Two of these carry a 13 kg control trolley with a 24 kg reel hung on it, across streets and kerbs. Positions are in mm, first away from the operator, then up from the ground: wheel axle of 20 at (435, 100); two M6 for a castor block at (41, 143) and (69, 143); M8 for the reel's beam at (200, 440); M5 bars at (19, 137), (47.1, 186.3), (115.5, 384.8), (90.1, 130), (290.1, 130) and (191.4, 366.1). Brake shaft and shoe rod, both 12, turn at (562, 100) and (541, 148). The brake's 5 mm stop pin moves 80 degrees at radius 18, from 50 to 130. The screen arm pivots on M8 at (146, 513), and its 5 mm pin moves at radius 29 from −130 to −75 degrees. 300 a year.

Bars, axle, brake and arm all cross the trolley, so one flat plate can locate them all. It is laser-cut from 5 mm aluminium 6061-T6, and its edges are broken for the hands that grip it.

The outline is an upright with a foot running back to the axle. The foot is narrowest, some 67 mm, about 76 mm ahead of the axle. If the axle carried all 37 kg, each plate would take 180 N there: 180 × 76 / (5 × 67² / 6) = 3.7 MPa. Large radii keep the inner corners from notching it.

Two curved slots, 5.2 wide, take the pins of brake and arm. Their ends are the stops, so neither needs a separate one. The shafts turn straight in holes of 12.25, which suits a brake worked by foot a few times a day. The same plate serves left and right, since every hole goes through.

The part in OpenSCAD (millimetres):

```openscad
// Side frame.

$fn = 96;

FRAME_T = 5;
FRAME_OUTLINE = [[4, 114, 12], [115, 432, 60], [113, 543, 28], [176, 543, 28], [228, 470, 60], [224, 378, 150], [346, 160, 120], [500, 160, 200], [590, 172, 30], [590, 76, 24], [440, 64, 60], [330, 114, 100]];
HOOD_FOOT = [23, 147];
HOOD_LEAN = 71;
HOOD_BARS = [45, 255];
PAN_FOOT = [21.1, 120];
PAN_L = 324;
PAN_BEND = 120;
PAN_BARS = [69, 269];
SKIN_T = 2;
BAR = 16;
BACK_BAR = 290;
FRONT_BAR = [19, 137];
BEAM = [200, 440];
TROLLEY_WHEEL = [435, 100];
OUTRIGGER_SCREWS = [[41, 143], [69, 143]];
BRAKE = [562, 100];
BRAKE_SWING = 80;
BRAKE_PIN_R = 18;
BRAKE_PIN_UP = 130;
SHOE_PIVOT = [541, 148];
ELBOW = [146, 513];
ELBOW_SWING = [-15, 40];
ELBOW_PIN_R = 29;
CLEAR_5 = 5.5;
CLEAR_6 = 6.6;
ARC_STEPS = 32;

function unit(v) = v / norm(v);
function polar(r, a) = r * [cos(a), sin(a)];
function along(v, a) = [v * cos(a), v * sin(a)];
function inward(d, a) = [-d * sin(a), d * cos(a)];

// The arc that rounds the corner at here, between its neighbours.
function rounded(before, here, after, r) =
    let (
        back = unit(before - here),
        on = unit(after - here),
        half = acos(back * on) / 2,
        centre = here + unit(back + on) * r / sin(half),
        start = here + back * r / tan(half) - centre,
        from = atan2(start[1], start[0]),
        way = sign(back[1] * on[0] - back[0] * on[1]),
        swing = way * (180 - 2 * half)
    )
    [for (i = [0:ARC_STEPS]) centre + polar(r, from + swing * i / ARC_STEPS)];

// A closed outline through corners [u, v, radius].
module outline(corners) {
    n = len(corners);
    points = [for (c = corners) [c[0], c[1]]];
    polygon([
        for (k = [0:n - 1])
            each rounded(points[(k + n - 1) % n], points[k], points[(k + 1) % n], corners[k][2])
    ]);
}

module holes(d, spots) {
    for (p = spots)
        translate(p) circle(d = d);
}

module arc_slot(about, r, start, swing, width) {
    translate(about) {
        polygon([
            for (i = [0:ARC_STEPS]) polar(r + width / 2, start + swing * i / ARC_STEPS),
            for (i = [ARC_STEPS:-1:0]) polar(r - width / 2, start + swing * i / ARC_STEPS)
        ]);
        for (a = [start, start + swing])
            rotate(a) translate([r, 0]) circle(d = width);
    }
}

BAR_IN = SKIN_T + BAR / 2;
BAR_ENDS = [
    for (v = HOOD_BARS) HOOD_FOOT + along(v, HOOD_LEAN) - inward(BAR_IN, HOOD_LEAN),  // up the front
    for (v = PAN_BARS) PAN_FOOT + [v, BAR_IN],  // along the floor
    PAN_FOOT + [PAN_L, 0] + along(BACK_BAR, PAN_BEND) + inward(BAR_IN, PAN_BEND)  // up the pan's back
];

linear_extrude(FRAME_T)
    difference() {
        outline(FRAME_OUTLINE);
        holes(CLEAR_5, concat(BAR_ENDS, [FRONT_BAR]));
        holes(CLEAR_6, OUTRIGGER_SCREWS);
        holes(8.2, [BEAM, ELBOW]);
        holes(20.2, [TROLLEY_WHEEL]);
        holes(12.25, [BRAKE, SHOE_PIVOT]);
        arc_slot(ELBOW, ELBOW_PIN_R, -90 - ELBOW_SWING[1], ELBOW_SWING[1] - ELBOW_SWING[0], 5.2);
        arc_slot(BRAKE, BRAKE_PIN_R, BRAKE_PIN_UP - BRAKE_SWING, BRAKE_SWING, 5.2);
    }
```
